The last gear of a servo, which also carries the user's horn. Heights are from its lower end, in mm.
- Lower bearing: 11 outside, 3 wide, from 0 up, pressed into the gear from below. Its inner ring is fixed.
- Upper bearing: 6 bore, 9.4 to 11.9; the shaft slips in.
- Seal: an O-ring 6 × 0.6 in the case rubs on the shaft from 12.0 to 12.6.
- Driver: hardened steel, 10 teeth, module 0.5, 20°, shift +0.4, 11.25 away, teeth free from 1.8 to 5.4, a wider wheel above. Ratio 3.5:1.
- Horn: parallel 25-tooth spline, 5.9 across, tip at 17.25; M3 screw.
- Angle sensor: a springy blade 2.0 thick and 3 wide, on the axis, 3.1 to 5.3, without play.
- Stop: a 2 × 6 hardened pin at radius 6.4 stands up from the gear to 9.3 and takes 314 N from the case's lugs, which reach down to 5.4.
- Load: 2.01 N·m and 100 N sideways at the tip. Travel is 90° each way; the pin meets its lug at 95°.
- 50,000 a year.

The driver presses on these teeth with 2.01 / 0.00875 = 230 N, which needs hard flanks, while the shaft should stay tough. 16MnCr5, case hardened at the working teeth, does both. Gear, journal and spline are one piece, turned from bar, so no joint has to carry the torque. The gear's teeth are hobbed. The spline is rolled, because it ends square at the journal and a hob would run out across the seal's track.

The 35 teeth are 3.3 mm wide, from 1.7 to 5.0 mm, and clear what turns above 5.4 mm. The lower bearing sits inside the hub, partly under the teeth, which saves height. Its seat is 0.006 mm tight. The journal is 5.99 mm, and a 7.2 mm collar ends 0.15 mm below the upper bearing as end float.

A slot 1.96 mm wide, with a lead-in, nips the sensor's 2.0 mm blade. The stop is milled from the same bar: a rib 2 mm thick on top of the rim, from the collar out to radius 7.4 mm and up to 9.0 mm. It replaces the brief's 2 × 6 pin, which would sit only 1.7 mm deep in the rim: 314 N, on average 2.35 mm above the rim, would press on the hole's mouth with 314 × (6 × 2.35 + 4 × 1.7) / (2 × 1.7²) = 1135 MPa, and the core yields at about 600 MPa. The rib meets the lugs from 5.4 to 9.0 mm, on average 2.2 mm above the rim, and sees 6 × 314 × 2.2 / (3.8 × 2²) = 273 MPa in bending. Its sides lie where the pin's would, so it still stops at 95°. It ends inside the teeth's roots, at radius 7.9 mm, so the hob runs out over it; it stays 0.4 mm below the upper bearing, more than the end float, and never turns as far as the driver's wheel. At the spline, the wall round the M3 thread sees about 82 MPa in torsion.

The model, in FreeCAD:

```python
"""Output gear. Gear, stop, journal and spline in one piece.

It stands on its own z = 0. The names in _Z are heights above the servo's bottom face; OUTPUT_Z is that of the gear's lower end."""

import FreeCAD as App
import Part
from FreeCAD import Vector
from math import acos, cos, degrees, pi, radians, sin, sqrt, tan


class Teeth:
    """Involute spur teeth; thinning is this gear's share of the backlash."""

    def __init__(self, module, count, shift, thinning, pressure=20):
        self.module = module
        self.count = count
        self.shift = shift
        self.thinning = thinning
        self.pressure = pressure

    @property
    def pitch_d(self):
        return self.module * self.count

    @property
    def tip_d(self):
        return round(self.module * (self.count + 2 + 2 * self.shift), 3)

    @property
    def root_d(self):
        return self.module * (self.count - 2.5 + 2 * self.shift)

    def flank(self, inner_d, outer_d, points):
        """Points up one flank of the tooth that stands on +x; radial below the base circle."""
        alpha = radians(self.pressure)
        base_d = self.pitch_d * cos(alpha)
        half = (self.module * (pi / 2 + 2 * self.shift * tan(alpha)) - self.thinning) / self.pitch_d + tan(alpha) - alpha
        start = max(inner_d, base_d)
        found = []
        for d in [inner_d] * (inner_d < base_d) + [start + (outer_d - start) * k / (points - 1) for k in range(points)]:
            roll = acos(min(base_d / d, 1))
            angle = half - tan(roll) + roll
            found.append(Vector(d / 2 * cos(angle), -d / 2 * sin(angle), 0))
        return found


OUTPUT_WHEEL = Teeth(0.5, 35, -0.4, 0.03)
END_PLAY, GEAR_GAP = 0.05, 0.4  # at each thrust face, and between wheels that overlap: the gap outlasts all the play
LEAD_IN = 0.3
RING_PRESS = 0.006
SLIP = 0.01
WHEEL_1_FACE = 1
OUTPUT_FACE = 3.3
BUSH_FLANGE_T = 0.3
DECK_BUSH_L = 1.5
MOTOR_L = 18
FILM_T = 0.25
FLOOR_T = 1.25
SPLINE_TEETH, SPLINE_D, SPLINE_ROOT_D, SPLINE_LAND = 25, 5.9, 5.2, 0.12
SPLINE_Z, SPLINE_L, SPLINE_CHAMFER = 41.5, 4.5, 0.4
HORN_THREAD_D, HORN_THREAD_L, HORN_DRILL_D, HORN_DRILL_L = 3, 5, 2.5, 6.5
UPPER_BEARING, LOWER_BEARING = (6, 10, 2.5), (5, 11, 3)  # MR106 and open 685: bore, outside, width
UPPER_BEARING_Z, OUTPUT_FLOAT, HUB_D, HUB_H, COLLAR_D = 33.65, 0.15, 13.4, 1.7, 7.2
RELIEF_D, RELIEF_H, SLOT_SIZE, SLOT_R, SLOT_DEPTH = 9.5, 0.3, (4.6, 1.96), 0.8, 2.2
STOP_W, STOP_H, STOP_END_R = 2, 4, 7.4  # the rib that meets the case's lugs
BOARD_T = 0.8
BOARD_Z = 2.2
MOTOR_END_Z = BOARD_Z + BOARD_T + FILM_T
FLOOR_Z = MOTOR_END_Z + MOTOR_L
WELL_Z = FLOOR_Z + FLOOR_T
DECK_BUSH_Z = WELL_Z + BUSH_FLANGE_T - DECK_BUSH_L
GEAR_1_Z = DECK_BUSH_Z + DECK_BUSH_L + END_PLAY
OUTPUT_Z = GEAR_1_Z + WHEEL_1_FACE + GEAR_GAP
JOURNAL_D, LOWER_SEAT_D = UPPER_BEARING[0] - SLIP, LOWER_BEARING[1] - RING_PRESS
UP = Vector(0, 0, 1)


def seat(d, depth, lead_in=LEAD_IN):
    """A round seat that opens downward from z = 0, with a lead-in at its mouth."""
    return Part.makeCylinder(d / 2, depth).fuse(Part.makeCone(d / 2 + lead_in / 2, d / 2, lead_in))


def toothed(teeth, height):
    """A gear on z = 0, with a tooth on +x and the hob's fillets at its roots."""
    m = teeth.module
    up = teeth.flank(teeth.root_d + m, teeth.tip_d, 3)[-3:]
    turn = App.Rotation(UP, -degrees(0.7 * m / teeth.root_d))
    foot = turn.multVec(up[0]).normalize() * (teeth.root_d / 2 - m / 100)
    # Middle of the root fillet, which bulges toward the tooth
    chord, fillet_r = up[0] - foot, 0.6 * m
    sagitta = fillet_r - sqrt(fillet_r**2 - (chord.Length / 2) ** 2)
    middle = (foot + up[0]) * 0.5 + Vector(-chord.y, chord.x, 0).normalize() * sagitta

    near = [Vector(teeth.root_d / 2 - m, 0, 0), foot, middle, *up]
    far = [Vector(p.x, -p.y, 0) for p in reversed(near)]
    outline = Part.Wire([
        Part.LineSegment(near[0], near[1]).toShape(),
        Part.Arc(*near[1:4]).toShape(),
        Part.Arc(*near[3:6]).toShape(),
        Part.Arc(near[5], Vector(teeth.tip_d / 2, 0, 0), far[0]).toShape(),
        Part.Arc(*far[0:3]).toShape(),
        Part.Arc(*far[2:5]).toShape(),
        Part.LineSegment(far[4], near[0]).toShape(),
    ])
    tooth = Part.Face(outline).extrude(UP * height)
    ring = [tooth.rotated(Vector(0, 0, 0), UP, 360 * k / teeth.count) for k in range(teeth.count)]
    return Part.makeCylinder(teeth.root_d / 2, height).multiFuse(ring).removeSplitter()


def round_about(tooth, count):
    """One tooth's corners, repeated round the axis."""
    return [App.Rotation(UP, 360 * k / count).multVec(corner) for k in range(count) for corner in tooth]


def spline_corners():
    """Corners of the spline's straight-sided teeth, four to a tooth, the first tooth on +x."""
    foot = pi * SPLINE_ROOT_D / SPLINE_TEETH - SPLINE_LAND
    up = [Vector(SPLINE_ROOT_D / 2, -foot / 2, 0), Vector(SPLINE_D / 2, -SPLINE_LAND / 2, 0)]
    return round_about([*up, *[Vector(p.x, -p.y, 0) for p in reversed(up)]], SPLINE_TEETH)


top, collar, journal = SPLINE_Z - OUTPUT_Z, UPPER_BEARING_Z - OUTPUT_FLOAT - OUTPUT_Z, SPLINE_Z - SPLINE_L - OUTPUT_Z
recess = LOWER_BEARING[2] + RELIEF_H

slot = Part.makeBox(*SLOT_SIZE, SLOT_DEPTH, Vector(-SLOT_SIZE[0] / 2, -SLOT_SIZE[1] / 2, recess))
slot = slot.makeFillet(SLOT_R, [e for e in slot.Edges if e.BoundBox.ZLength > SLOT_DEPTH - 0.01])

# Spline, with its end chamfered by a 45 degree cone
corners = spline_corners()
spline = Part.Face(Part.makePolygon(corners + corners[:1])).extrude(UP * SPLINE_L)
chamfer_r = SPLINE_D / 2 - SPLINE_CHAMFER
spline = spline.common(Part.makeCone(chamfer_r + SPLINE_L, chamfer_r, SPLINE_L))

# Hub, teeth, bearing collar and journal
gear = Part.makeCylinder(HUB_D / 2, HUB_H).multiFuse([
    toothed(OUTPUT_WHEEL, OUTPUT_FACE).translated(UP * HUB_H),
    Part.makeCylinder(COLLAR_D / 2, collar),
    Part.makeCylinder(JOURNAL_D / 2, journal),
    spline.translated(UP * journal),
    # Stop rib, from the collar outward; it ends inside the teeth's roots, so that the hob runs out over it
    Part.makeBox(STOP_END_R, STOP_W, STOP_H, Vector(0, -STOP_W / 2, HUB_H + OUTPUT_FACE)),
]).removeSplitter()

# Lower bearing's seat, and the sensor's slot with its lead-in
gear = gear.cut(seat(LOWER_SEAT_D, LOWER_BEARING[2]))
gear = gear.cut(Part.makeCylinder(RELIEF_D / 2, recess))
gear = gear.cut(slot)

# M3 thread for the horn's screw
gear = gear.cut(Part.makeCylinder(HORN_DRILL_D / 2, HORN_DRILL_L, Vector(0, 0, top - HORN_DRILL_L)))
gear = gear.cut(Part.makeCylinder(HORN_THREAD_D / 2, HORN_THREAD_L, Vector(0, 0, top - HORN_THREAD_L)))
gear = gear.cut(Part.makeCone(HORN_THREAD_D / 2, HORN_THREAD_D / 2 + LEAD_IN, LEAD_IN, Vector(0, 0, top - LEAD_IN)))
gear = gear.removeSplitter()

slot_mouth = [
    e for e in gear.Edges
    if e.BoundBox.ZMin > recess - 0.01 and e.BoundBox.ZMax < recess + 0.01 and e.BoundBox.XLength < SLOT_SIZE[0]
]
result = gear.makeChamfer(LEAD_IN, slot_mouth)
Part.show(result)
```
